Second element of a small servo's gear train: it takes the motor's drive and passes it to the next wheel. Heights are from the gear deck, in mm.

- It turns on a fixed 1.2 pin. A deck boss 2.7 across surrounds the pin up to 1.70.
- Driver: brass pinion, 8 teeth, module 0.3, shift +0.35, axis 6.3 away, teeth from 0.2 to 1.4.
- Driven: acetal wheel, 35 teeth, module 0.3, shift +0.2, thinned by 0.08, axis 6.75 away on the same side, face from 2.75 to 4.25.
- A steel gear on the same pin rests on this part, its hub underside at 4.60.

Wanted step-down: 4.25:1, then about 3.9:1. Side walls stand 5.9 from the pin. Stall torque is 7.3 mN m, free speed 3,530 rpm. Greased. We build 100,000 a year.

Both sets of teeth come as one moulding, so nothing can slip between them. The torque is small: 7.3 mN m on a working radius of 1.38 mm is 5.3 N, about 29 MPa at the pinion root with a form factor of 0.4. Unfilled PA6 carries that and is unlike the acetal it meets.

The wheel has 34 teeth, shift -0.35 and a 0.9 mm face. The pinion has 9 teeth, shift +0.35, thickened by 0.03 mm to use what its partner gives up.

A hollow hub, 4.6 mm across, stands over the deck boss with 0.2 mm round it. The gear runs on the boss top, with 2.8 mm of bore on the pin. A plain ring on top, 2 mm across, carries the steel gear clear of the tooth ends.

Seated on the boss, the wheel hangs 0.45 mm above the deck. Three gate pads are sunk 0.1 mm in its underside, so vestiges have 0.55 mm.

The model, in build123d:

```python
"""Gear A. Its hollow hub stands over the boss of the centre pin; gear C, the steel one, runs on the plain ring on top.

Origin: on the axis, at the wheel's underside, drawn 0.5 above the gear deck with GAP left under the thrust face.
DECK_Z and the other levels count from the underside of the servo's case. Both mating gears lie toward -X.
"""

from math import acos, cos, degrees, pi, radians, sin, tan
from build123d import *

FIT = 0.1
GAP = FIT / 2  # on one side of a fit, and under a thrust face
PIN_PLAY = 0.05
LEAD_IN, FINE_LEAD_IN = 0.3, 0.12  # the fine one on pins and thin walls
EDGE_R = 0.2
GATE_ROOM = 0.5  # for what a gate leaves standing
DECK_Z = 18.4
STAGE_1 = (0.3, 8, 34, 0.35, -0.35, 0.05, 0)
STAGE_2 = (0.3, 9, 35, 0.35, 0.2, 0.05, 0.03)
PRESSURE_ANGLE = 20
GEAR_ROOM = 0.2
WHEEL_GAP = 0.35
A_Z, A_FACE, A_SEAT, A_HUB_TOP, A_HUB_D, A_RING_H = DECK_Z + GATE_ROOM, 0.9, 20.15, 20.8, 4.6, 0.2
B_FACE = 1.5
A_GATE_R = 3.1
GATE_PAD_D = 1.2
GATE_SINK = 0.1
B_Z = A_HUB_TOP + WHEEL_GAP
C_Z = B_Z + B_FACE + WHEEL_GAP
A_TOP = C_Z - GAP
CENTRE_PIN_D = 1.2
SEAT_WALL = 0.75
UP = (Align.CENTER, Align.CENTER, Align.MIN)


def level(z):
    return Plane.XY.offset(z)


def polar(radius, angle):
    return radius * cos(radians(angle)), radius * sin(radians(angle))


def tip_radius(module, teeth, shift):
    return module * (teeth / 2 + 1 + shift)


def involute_teeth(module, teeth, shift, thinning, first):
    """Outline of a spur gear whose first tooth points at that angle."""
    alpha = radians(PRESSURE_ANGLE)
    base, tip, root = module * teeth / 2 * cos(alpha), tip_radius(module, teeth, shift), module * (teeth / 2 - 1.25 + shift)
    at_pitch = (pi / 2 + 2 * shift * tan(alpha) - thinning / module) / teeth

    def half(radius):
        roll = acos(min(base / radius, 1))
        return degrees(at_pitch + tan(alpha) - alpha - tan(roll) + roll)

    heel, step = root + module / 4, 360 / teeth  # the rounded root begins where the mating tips end
    foot = max(base, heel)
    with BuildSketch() as gear:
        with BuildLine():
            for angle in (first + k * step for k in range(teeth)):
                for side in (-1, 1):
                    ThreePointArc(*(polar(r, angle + side * half(r)) for r in (foot, (foot + tip) / 2, tip)))
                    if foot > heel:
                        Line(*(polar(r, angle + side * half(foot)) for r in (heel, foot)))
                ThreePointArc(*(polar(tip, angle + side * half(tip)) for side in (-1, 0, 1)))
                ThreePointArc(polar(heel, angle + half(foot)), polar(root, angle + step / 2), polar(heel, angle + step - half(foot)))
        make_face()
    return gear.sketch


def pinion_outline(stage, toward):
    """A stage's pinion, with a tooth toward its wheel."""
    module, teeth, _, shift, *_, given = stage
    return involute_teeth(module, teeth, shift, -given, toward)


def wheel_outline(stage, toward):
    """A stage's wheel, with a gap toward its pinion."""
    module, _, teeth, _, shift, backlash, given = stage
    return involute_teeth(module, teeth, shift, backlash + given, toward + 180 / teeth)


def lead_in(x, y, z, diameter, into, size=LEAD_IN):
    """The 45 degree mouth of a bore that runs up (into = 1) or down (-1) from height z."""
    return Solid.make_cone(diameter / 2 + size, diameter / 2, size, Plane((x, y, z), z_dir=(0, 0, into)))


def compound_gear(driven, driving, toward, face, height):
    """The wheel of one stage under the pinion of the next; both mesh on the same side, or on opposite sides."""
    with BuildPart() as gear:
        extrude(wheel_outline(driven, toward[0]), amount=face)
        extrude(level(face) * pinion_outline(driving, toward[1]), amount=height - face)
    return gear.part


def running_bore(pin_d, mouth, top):
    with BuildPart() as bore:
        with Locations((0, 0, mouth)):
            Cylinder((pin_d + PIN_PLAY) / 2, top - mouth, align=UP)
        add(lead_in(0, 0, mouth, pin_d + PIN_PLAY, 1, FINE_LEAD_IN))
    return bore.part


seat, height = A_SEAT - A_Z, A_TOP - A_Z
with BuildPart() as gear:
    add(compound_gear(STAGE_1, STAGE_2, (180, 180), A_FACE, height - A_RING_H))
    Cylinder(A_HUB_D / 2, A_HUB_TOP - A_Z, align=UP)
    Cylinder(CENTRE_PIN_D / 2 + 2 * EDGE_R, height, align=UP)
    Cylinder(CENTRE_PIN_D / 2 + SEAT_WALL + GEAR_ROOM, seat, align=UP, mode=Mode.SUBTRACT)
    add(running_bore(CENTRE_PIN_D, seat, height), mode=Mode.SUBTRACT)
    with PolarLocations(A_GATE_R, 3):
        Cylinder(GATE_PAD_D / 2, GATE_SINK, align=UP, mode=Mode.SUBTRACT)

result = gear.part
```
